- Middle stiffener of a grapple shell, 1 m wide, that scoops and grips rubble.
- Datum: the shell's pivot, blade upright, x outward, y up.
- Cross tube, 139.7 mm (up to 1% over), centred at (180, 10).
- Blade seat: a 25 mm plate at x = 555 to 580, y = −602 to −400. Its middle bolt, at y = −530 in the rib's plane, goes in from inside through a 45 mm countersink.
- Two 12 mm skins meet the rib's flanks. Their outer face runs up x = 569 from y = −400, rolls at 188 mm radius about (381, −122), and reaches the tube 82 mm from its centre.
- A back plate stands on the skins and across the rib, up to 190 mm from the tube's centre.
- Load: a third of 72 kN, square to the blade at y = −635.
- Rubs on concrete inside and outside. 300 a year.

The bending is worst in the leg by the tube, where the rib drops flush with the skins, near y = 18 at mid-depth. A third of 72 kN at 653 mm makes 15.7 kN m. The rib is 97 mm deep there, and at 25 mm thick that is 400 MPa if the skins give no help. The hollow curve of the inner edge can add a quarter, which makes 500 MPa. S355 would yield. Wear plate of 450 HB yields far higher and resists the rubble too, so one choice settles both. It is laser-cut and welded warm.

The outer edge stands 11 mm proud of the skins, so the rib wears before they do. Up to 197 mm from the tube's centre it drops flush with them, which lets the back plate stand straight across.

At the tube the rib has a seat of 141.3 mm, which accepts tube at its largest. At the other end it steps round the blade seat and is welded to its top and back.

CAD program (CadQuery, mm):

```python
"""Rib."""

import math
import cadquery as cq

TUBE_GAP = 0.8
CHEEK_T = 25
TUBE_AT = (180, 10)
TUBE_D = 139.7
TUBE_SEAT_R = TUBE_D / 2 + TUBE_GAP
TUBE_WRAP_R = 93
RIB_RESTS = 10
BACK_AT, BACK_R = (381, -122), 199
SKIN_RECESS = 11
RIB_INSIDE = [(205, -50, 0), (375, -150, -120), (535, -290, 40), (560, -425, 40)]
RIB_TIP, RIB_RISE, RIB_NOSE_R, RIB_NOSE_ANGLE = -468, 197, 60, 70
SEAT_TOP = -400
SEAT_T = 25


def polar(radius, angle, centre=(0, 0)):
    return (centre[0] + radius * math.cos(math.radians(angle)), centre[1] + radius * math.sin(math.radians(angle)))


def heading(a, b):
    return math.degrees(math.atan2(b[1] - a[1], b[0] - a[0]))


def on_leg(along, up):
    """A point of a shell, along the skin's upper leg from the cross tube's centre."""
    return polar(up, LEG_ANGLE + 90, polar(along, LEG_ANGLE, TUBE_AT))


SHELL_X = BACK_AT[0] + BACK_R
LEG_ANGLE = heading(TUBE_AT, BACK_AT) + math.degrees(math.asin((BACK_R - TUBE_WRAP_R) / math.dist(TUBE_AT, BACK_AT)))
SKIN_UP = TUBE_WRAP_R - SKIN_RECESS


def band_outline(*circles):
    """The outline of a band that runs anticlockwise round these circles; radius 0 is a corner."""
    circles = [(*c, 0)[:3] for c in circles]
    runs = []
    for a, b in zip(circles, circles[1:] + circles[:1]):
        out = heading(a, b) - 90 - math.degrees(math.asin(round((b[2] - a[2]) / math.dist(a[:2], b[:2]), 12)))
        runs.append((polar(a[2], out, a), polar(b[2], out, b), out))
    outline = cq.Workplane("XY").moveTo(*runs[0][0])
    for (start, end, out), (onward, _, next_out), c in zip(runs, runs[1:] + runs[:1], circles[1:] + circles[:1]):
        if math.dist(start, end) > 0.001:
            outline = outline.lineTo(*end)
        if c[2]:
            sweep = (next_out - out) % 360 if c[2] > 0 else -((out - next_out) % 360)
            outline = outline.threePointArc(polar(c[2], out + sweep / 2, c), onward)
    return outline.close()


def tube_seat(angle):
    """The centre of a seat that lies on the cross tube at that angle, and has all its play opposite."""
    return polar(-TUBE_GAP, angle, TUBE_AT)


nose = (*polar(BACK_R - RIB_NOSE_R + 0.2, RIB_NOSE_ANGLE, BACK_AT), RIB_NOSE_R)

rib = band_outline(
    TUBE_AT,
    *RIB_INSIDE,
    (SHELL_X - SEAT_T, RIB_TIP),
    (SHELL_X - SEAT_T, SEAT_TOP),
    (SHELL_X, SEAT_TOP),
    (*BACK_AT, BACK_R),
    nose,
    on_leg(RIB_RISE, SKIN_UP),
    on_leg(0, SKIN_UP),
).extrude(CHEEK_T)
rib = rib.cut(cq.Workplane("XY").moveTo(*tube_seat(RIB_RESTS)).circle(TUBE_SEAT_R).extrude(CHEEK_T))

result = rib
```
